- White end cover of a robot's wrist joint, over its electronics. Technicians take it off with hand tools, and no screw may show.
- Heights from the middle of the housing's rim, along the joint's axis.
- Rim: 75 mm outside, 71 mm bore, tilted by 8°.
- In the bore, square to the axis, runs a groove 2 mm wide and 0.7 deep, with its upper edge at −11.
- A foam gasket, 1 mm thick, 71 to 75 mm, lies on the rim. It seals when squeezed by 30 %, and then pushes back with about 35 kPa.
- A separate grey ring, 75 mm across at the rim and 1.7 mm thick there, is glued round the cap and covers its flank.
- The tallest part inside is a 2 mm pin that reaches +5.5, 23 mm from the axis, 100° round from the tilt's high side.
- A round circuit board, 67 mm across, lies inside with its top at −5.4. Under it a bearing seat fills the bore up to −13.
- Dust, splashes and knocks.
- 3,000 a year.

At 3,000 a year moulded snap hooks pay, and they settle the rule about screws. The gasket pushes back with only 459 mm² x 0.035 MPa = 16 N, or under 3 N for each of six hooks.

The hooks are 8 mm wide and 1.3 mm thick, and catch the groove's upper edge by 0.45 mm. The rim is tilted and the groove is not, so hooks on the high side are longer and would hold less; a 1.2 mm rib behind each evens that out. The barb's back slopes by 15°: it holds the gasket down, yet lets go when the cap is prised up.

Barbs usually need slides in the mould. Here the cap is notched above each one, so the mould opens straight along the joint's axis, and the glued ring closes the notches.

The shell is 8.5 mm high with a 2 mm wall, which clears the pin by about 1 mm. PC-ABS takes knocks and the bending of the hooks as they snap in.

CAD program (build123d, mm):

```python
"""Wrist cap."""

import math
from functools import cache
from build123d import *

SEAM = 3  # from a drive's datum to the face of the link on its output
SLANT = 8  # tilt of the rim and the cap; the high side is +x
FIT_PLAY = 0.02
CRUSH = 1.4
CLAMP_GAP = 0.4  # under clamp ring and retainer, which bear on the output bearing's rings alone; those are sold up to 0.1 under their width
LINING_T = 0.5
PRESSURE_T = 0.8
PRESSURE_TRAVEL = 2 * LINING_T  # the shaft's flats run on under the washer, which so follows the linings as they wear
WAVE_GAP = 1.6
NUT_PITCH = 0.5
NUT_TRAVEL = 0.7
DISC_ROOM = 1.5
STANDOFF = 6
BOARD_T = 1.6
READ_HEAD = (4, 5, 1.6)
READ_GAP = 0.8
CAP_WALL = 2
TRIM_T = 1.7
TRIM_FLAT = 1.4
MOULD_DRAFT, RIM_LAND = 1, 0.9  # cap and ring rise steeply from their partings by this much
HOOK_N, HOOK_W, HOOK_T, HOOK_PLAY = 6, 8, 1.3, 0.1  # spring hooks under each cap, which centre it in the housing's bore; the shortest is strained by 2 %
HOOK_RIB_T, HOOK_RIB_ANGLE, RIB_DRAFT = 1.2, 25, 0.5  # a rib backs each hook, so that the long ones on the cap's high side hold like the short ones
BARB, BARB_LEAD, BARB_BACK, BARB_LAND = 0.45, 25, 15, 0.3  # how far it catches; angles of its lead-in, and of its back, which holds the gasket's push and lets go when the cap is prised up
GASKET_GAP = 0.7


class Drive:
    """One size of joint drive: the arm's (J1 to J3) or the wrist's (J4 to J6). In the shoulder's two housings the arm's has a longer motor, which lifts all behind it.
    Heights run along its axis, from a datum just inside the housing's output end toward the cap. Screws are (diameter, length)."""

    def __init__(s, name, longer=0):
        def pick(arm, wrist):
            return arm if name == "Arm" else wrist

        s.name, s.motor_name, s.longer = name, "Shoulder" if longer else name, longer
        # Link joint: a spigot in a socket, with an O-ring and a dowel that clocks it and takes torque. Six flush cone-point screws bear on the far flanks of their seats,
        # and so draw it home with 17 or 11 kN: it gapes at 360 or 160 N m, twice the drive's peak or more
        s.spigot_d, s.spigot_l = pick((90, 10), (64, 8))
        s.spigot_play, s.spigot_edge = FIT_PLAY, CRUSH
        s.link_d, s.link_n, s.link_z = pick(5, 4), 6, -s.spigot_l / 2
        s.pin, s.pin_r = pick(((4, 10), 40.5), ((3, 8), 28.5))
        s.tube_bore = pick(72, 50)
        s.pocket_d, s.pocket_x = s.spigot_d - 7, pick(35, 25)  # the neck's hollow, and how near it comes to the joint's axis
        # Output bearing with an O-ring round it, clamp ring and lip seal
        s.roller = pick((60, 90, 13), (40, 65, 10))  # bore, outside, width
        s.roller_pitch, s.roller_d = pick((74.2, 4.9), (52, 3.8))
        s.roller_z = pick(3, 2)
        s.roller_top = s.roller_z + s.roller[2]
        s.gland_z = s.roller_top - 3
        s.hub_top = s.roller_top - pick(6, 4)  # flange and retainer share the bearing's bore
        s.clamp_d, s.clamp_z = pick(106, 77), -SEAM + 0.5
        s.clamp_screw, s.clamp_n, s.clamp_r = pick(((3, 8), 12, 49), ((2.5, 8), 8, 35.2))
        s.clamp_seat = s.clamp_z + s.clamp_screw[0] + 0.2
        s.clamp_floor = s.roller_z + CLAMP_GAP
        s.seal = pick((70, 78, 5), (50, 58, 4))
        # Output flange, with a recess for the heads of the cup's screws, and its hollow shaft
        s.flange_z = -SEAM - s.spigot_l
        s.hollow_d, s.hollow_z = pick((60, -5), (44, -4.5))
        s.recess_d, s.recess_z = pick(42, 29), 0
        s.shaft_d, s.shaft_bore, s.shaft_z = pick((20, 16, 2), (12, 10, 2))
        s.liner_wall = pick(1, 0.8)
        s.retainer_d, s.retainer_t = pick((67, 2.8), (48, 2.2))
        s.retainer_screw, s.retainer_n, s.retainer_r = pick(((4, 22), 8, 25.5), ((2.5, 18), 6, 17.2))
        s.retainer_z, s.retainer_top = s.hub_top + CLAMP_GAP, s.roller_top + s.retainer_t
        # Strain wave gear, cup set of size 25 or 17; two places on the cup's screw circle take hardened dowels
        s.gear_size, s.gear_d, s.gear_w, s.gear_pitch = pick((25, 85, 10, 63.5), (17, 60, 6.5, 43.2))
        s.cup_z = s.retainer_top + CLAMP_GAP
        s.gear_z = s.cup_z + pick(21.8, 21.4)
        s.boss_d, s.boss_t, s.washer_t = pick((40, 5.5, 5), (28, 3.5, 4))
        s.washer_z = s.cup_z + s.boss_t
        s.cup_screw, s.cup_n, s.cup_r = pick(((5, 30), 8, 15), ((4, 22), 6, 10))
        s.cup_pin = pick((5, 26), (4, 18))
        s.cup_pin_z = s.washer_z + s.washer_t - s.cup_pin[1]
        s.gear_screw, s.gear_n, s.gear_r = pick(((4, 18), 12, 37.5), ((3, 12), 8, 27))
        s.web_z = s.gear_z + s.gear_w
        s.relief_d, s.relief = pick((66, 1.5), (46, 0.8))  # the web stands clear of cup and cam
        s.cam_screw, s.cam_n, s.cam_r = pick(((3, 14), 4, 14.2), ((2.5, 10), 4, 9.7))
        s.cam_top = s.web_z - 0.3
        # Rotor shaft and its bearings
        s.rotor_z, s.rotor_bore = s.cam_top - 2, pick(22, 13.5)
        s.ball = pick((35, 44, 5), (25, 32, 4))
        s.lip_d = s.ball[1] - 2  # shoulder for a bearing's outer ring
        s.front_z = s.web_z + pick(3, 2.5)
        s.web_top = s.front_z + s.ball[2]
        s.pilot, s.inner_seal = pick(((20, 27, 4), (20, 26, 4)), ((12, 18, 4), (12, 16, 3)))  # bearing and lip seal between rotor shaft and output shaft
        # Frameless motor
        s.motor_d, s.stack, s.overhang, s.motor_rim = pick((85, 13 + longer, 5.5, 2.2), (60, 10, 4.5, 1.8))
        s.gap_d, s.magnet_bore = pick((63, 51), (43, 33))
        s.stack_z = s.web_top + 1 + s.overhang
        s.magnet_z, s.magnet_l = s.stack_z - 2, s.stack + 4
        s.winding_top = s.stack_z + s.stack + s.overhang
        s.winding_r = pick(36.5, 27.2)
        # Pin brake. Its disc is a 5.5 g or 2 g ring with tapered spokes; the larger is waisted between them, so that ring and spoke spring together as they meet the pin.
        # At 3000 rpm either sees 900 to 1200 MPa, of its steel's 1400. It then slips
        s.skirt_z = s.winding_top + 1
        s.disc_t, s.disc_bore, s.disc_play = pick((1.5, 38, 0.6), (1, 28, 0.25))
        s.disc_waist, s.disc_root, s.disc_tip, s.brake_r = pick((21.5, 24, 32.5, 31.5), (16.5, 16.5, 24, 23.1))  # radii
        s.spoke_n, s.spoke_w, s.spoke_tip, s.spoke_fillet = pick((3, 6.5, 2, 5), (4, 3.2, 2.2, 3.5))
        s.clutch_z = s.winding_top + pick(0.5, 1)
        s.disc_z = s.clutch_z + LINING_T
        s.disc_top = s.disc_z + s.disc_t
        s.lining_d, s.pressure_d, s.pressure_z = pick(47, 33), pick(47, 35), s.disc_top + LINING_T
        s.flat_z = s.pressure_z - PRESSURE_TRAVEL
        s.wave_t, s.wave_force = pick((0.5, 190), (0.25, 46))
        s.nut_z = s.pressure_z + PRESSURE_T + WAVE_GAP
        s.nut_thread_z = s.nut_z - NUT_TRAVEL - NUT_PITCH
        # Rear bearing seat, encoders and board
        s.room_d = pick(96, 71)
        s.seat_z = s.disc_top + DISC_ROOM
        s.seat_t = pick(11, 9.5)
        s.seat_top = s.seat_z + s.seat_t
        s.rear_z = s.seat_top - 1.2 - s.ball[2]
        s.seat_r, s.seat_hollow, s.skirt_bore = pick((45.2, 54, 67), (32.7, 39, 49.6))
        s.notch_x, s.notch_w = pick((35, 22), (26, 16))  # ways for the wires from the neck and from the motor
        s.board_z = s.seat_top + STANDOFF
        s.code_seat, s.code_z, s.code_top = s.seat_top - 1, s.seat_top + 0.5, s.board_z - READ_HEAD[2] - READ_GAP
        s.code_bore, s.code_d, s.code_thread = *pick((32, 46), (22, 32)), 3.5
        s.rotor_top, s.shaft_top = s.code_top - 1.8, s.code_top - 1
        s.pilot_z = s.rotor_top - 4 - s.pilot[2]
        s.board_d, s.board_hole, s.standoff_r = pick((90, 14, 40), (67, 9, 29.5))
        s.board_top = s.board_z + BOARD_T
        s.pad, s.pad_r = pick(((17, 28), 33), ((13, 24), 24))
        s.wire, s.wire_bend, s.plug = pick((2.4, 7.5, (3.5, 22, 7)), (1.8, 5.6, (2.5, 16, 6)))
        s.shaft_plug_r, s.riser = pick((18, 42.5), (14, 30.5))  # mouth of the shaft's plug; where the wires from the neck pass the board
        s.window_low = s.winding_top - pick(1, 4)
        # Cap and trim ring
        s.cap_d, s.cap_h, s.face_d = pick((107, 7, 92), (75, 8.5, 60))
        s.hook_z = pick(-14, -11)  # the edge that the hooks catch, from the middle of the rim
        s.hook_rib_z = s.hook_z + pick(3, 6)  # their ribs begin over the board
        # At the joint: the gear's rated torque, and what the bridge's peak current gives through it at 75 % efficiency. Motor and bridge: what they give without rest
        s.rated, s.peak = pick((87, 180), (24, 54))
        s.motor_torque, s.bridge_amps = pick((2.4 if longer else 1.4, 15), (0.5, 5.5))


WRIST = Drive("Wrist")
FLIP = Rot(180, 0, 0)


def outline(corners):
    """The points of a half section from its corners (radius, height); a third number chamfers that corner."""
    points = []
    for before, corner, after in zip(corners[-1:] + corners[:-1], corners, corners[1:] + corners[:1]):
        here = Vector(*corner[:2])
        if len(corner) == 2:
            points.append(here)
        else:
            points += [here + (Vector(*other[:2]) - here).normalized() * corner[2] for other in (before, after)]
    return [(p.X, p.Y) for p in points]


def half_section(corners):
    with BuildSketch(Plane.XZ) as section:
        Polygon(*outline(corners), align=None)
    return section.sketch


def circle_of(r, n, z=0, start=0, up=True):
    """Places on a bolt circle; their z points out of the work, up or down."""
    return [Rot(0, 0, start + 360 * k / n) * Pos(r, 0, z) * (Location() if up else FLIP) for k in range(n)]


CAP_BASE = Pos(0, 0, GASKET_GAP) * Rot(0, -SLANT, 0)
TAPER = math.tan(math.radians(MOULD_DRAFT))


def land(r):
    """Foot and top of a rim's land, which keeps its draft on the low side too."""
    return (r, 0), (r - RIM_LAND * math.tan(math.radians(SLANT + MOULD_DRAFT)), RIM_LAND)


def cap_flank(s):
    """The land and the cone on which the trim ring is glued, from foot to top."""
    return *land(s.cap_d / 2 - TRIM_T), (s.face_d / 2 - TRIM_FLAT / 2, s.cap_h)


def hook_places():
    return circle_of(0, HOOK_N, start=180 / HOOK_N)


def hook_sizes(s):
    """Radii of a hook's face and of its barb's crest; heights of the barb's root, its crest and its tip."""
    face, crest = s.room_d / 2 - HOOK_PLAY, s.room_d / 2 + BARB
    back, lead = (math.tan(math.radians(angle)) for angle in (BARB_BACK, BARB_LEAD))
    high = s.hook_z - BARB * back
    return face, crest, high + (crest - face) * back, high, high - BARB_LAND - (crest - face) / lead


@cache
def hook(s):
    """One that lies on +x, and reaches up through the cap. The back of its barb bears on the edge of the housing's groove."""
    (face, crest, root, high, tip), top = hook_sizes(s), 2 * s.cap_h
    lean = (top - tip) * TAPER
    with BuildPart() as part:
        revolve(half_section([(face - HOOK_T, tip), (face, tip), (crest, high - BARB_LAND), (crest, high), (face, root), (face - lean, top), (face - HOOK_T - lean, top)]), Axis.Z)
        with BuildSketch(Plane.YZ):
            Polygon((-HOOK_W / 2, tip), (HOOK_W / 2, tip), (HOOK_W / 2 + lean, top), (-HOOK_W / 2 - lean, top), align=None)
        extrude(amount=s.room_d, mode=Mode.INTERSECT)
    return part.part


@cache
def hook_rib(s):
    """The gusset behind a hook that lies on +x."""
    (face, crest, root, high, tip), top = hook_sizes(s), 2 * s.cap_h
    foot, half = s.hook_rib_z, HOOK_RIB_T / 2
    back, middle = face - HOOK_T - (foot - tip) * TAPER, face - HOOK_T / 2
    deep, lean = ((top - foot) * math.tan(math.radians(angle)) for angle in (HOOK_RIB_ANGLE, RIB_DRAFT))
    with BuildPart() as part:
        revolve(half_section([(back, foot), (middle, foot), (middle, top), (back - deep, top)]), Axis.Z)
        with BuildSketch(Plane.YZ):
            Polygon((-half, foot), (half, foot), (half + lean, top), (-half - lean, top), align=None)
        extrude(amount=s.room_d, mode=Mode.INTERSECT)
    return part.part


@cache
def hook_notch(s, reach):
    """The room over a barb, out to this radius. It notches the cap's rim, under the trim ring, so that the mould needs no slides."""
    (face, crest, root, high, tip), top = hook_sizes(s), 2 * s.cap_h
    lean, half = (top - tip) * TAPER, HOOK_W / 2 + 1
    with BuildPart() as part:
        revolve(half_section([(crest, high), (reach, high), (reach + 3 * lean, top), (face - lean, top), (face, root)]), Axis.Z)
        with BuildSketch(Plane.YZ):
            Polygon((-half, tip), (half, tip), (half + 3 * lean, top), (-half - 3 * lean, top), align=None)
        extrude(amount=s.room_d, mode=Mode.INTERSECT)
    return part.part


@cache
def cap_room(s):
    (foot, _), _, (top, _) = cap_flank(s)
    r, high = foot - CAP_WALL, s.cap_h - CAP_WALL
    with BuildPart() as room:
        revolve(CAP_BASE * half_section([(0, 0), (r, 0), (r - (foot - top) * high / (s.cap_h - RIM_LAND), high), (0, high)]), Axis(CAP_BASE))
    return room.part


@cache
def cap(s):
    body = CAP_BASE * half_section([(0, 0), *cap_flank(s), (0, s.cap_h)])
    above = CAP_BASE * half_section([*cap_flank(s), (0, s.cap_h), (0, s.cap_d), (s.cap_d, s.cap_d), (s.cap_d, 0)])
    with BuildPart() as part:
        revolve(body, Axis(CAP_BASE))
        add(cap_room(s), mode=Mode.SUBTRACT)
        with Locations(*hook_places()):
            add(hook(s))
            add(hook_rib(s))
            add(hook_notch(s, s.cap_d / 2 + 4), mode=Mode.SUBTRACT)
        revolve(above, Axis(CAP_BASE), mode=Mode.SUBTRACT)
    return part.part


result = cap(WRIST)
```
